Joins a stepper motor's shaft to a lead screw, on all three axes of a desktop router: 30,000 a year, one design for all.

- Motor shaft: 5 mm with a flat, standing 18 mm out of the motor's face.
- Lead screw: 8 mm.
- Torque 0.25 N m; thrust 118 N both ways. Neither shaft may slip or shift.
- Tightest room, on the vertical axis: a 16.8 mm recess whose floor comes within 26.8 mm of the motor's face.
- On the sideways axis, the heads of the nut's screws come within 31.1 mm of the motor's face.
- A hex key must reach every fastener from the side with the motor mounted. On the vertical axis a plate covers the zone from 10.5 to 18.5 mm from the motor's face. On the other two, a plate covers the first 12 mm.
- Nothing may stick out to catch leads or fingers.

The push of the axis goes through this part as well as the torque, so it must not give lengthwise. That rules out a flexible coupling. It is a plain sleeve turned from 6061-T6, 15 mm across and 22 mm long, then anodised.

The bore is 5 mm for the motor and steps to 8 mm for the last 8 mm. The lead screw butts on that step, which takes thrust towards the motor.

Two M3 set screws hold each shaft, a quarter turn apart, so they press it firmly against the far wall. The wall is 3.5 mm at the lead screw, 0.5 mm more than the length of the set screws. A 14 mm sleeve, with a 3 mm wall, is not enough: its round surface falls away 0.16 mm by the edge of an M3 hole, so the screws' rims would stand about 0.15 mm out, and up to 0.35 mm if a screw is 0.2 mm over length. At 15 mm across, even the longest screws finish about 0.15 mm below the surface, and the recess still leaves 0.9 mm all round.

The screws sit 5.5 and 18 mm from the motor end. Mounted 4 mm off the vertical motor, they come at 9.5 and 22 mm, either side of the plate. Mounted 8.5 mm off the others, they come at 14 and 26.5 mm, past it. The sleeve then ends at 30.5 mm, 0.6 mm short of the nut's screws on the sideways axis.

The part in CadQuery (millimetres):

```python
"""Coupling. Motor end at z = 0; two set screws on each shaft, a quarter turn apart."""

import cadquery as cq

LEAD_IN = 0.5
MOTOR_SHAFT = 5
SCREW = 8
COUPLING, COUPLING_LENGTH, COUPLING_SOCKET = 15, 22, 8  # wide enough to sink the set screws at the lead screw
COUPLING_SCREWS = (5.5, 18)  # from the motor end
COUPLING_SET_SCREW = (3, 3)

coupling = (
    cq.Workplane("XY")
    .circle(COUPLING / 2)
    .circle(MOTOR_SHAFT / 2)
    .extrude(COUPLING_LENGTH)
    .faces(">Z")
    .workplane(origin=(0, 0, COUPLING_LENGTH))
    .hole(SCREW, COUPLING_SOCKET)
    .faces("<Z or >Z")
    .edges()
    .chamfer(LEAD_IN)
)

for plane, length in (("YZ", COUPLING), ("XZ", -COUPLING)):
    set_screws = (
        cq.Workplane(plane)
        .pushPoints([(0, z) for z in COUPLING_SCREWS])
        .circle(COUPLING_SET_SCREW[0] / 2)
        .extrude(length)
    )
    coupling = coupling.cut(set_screws)

result = coupling
```
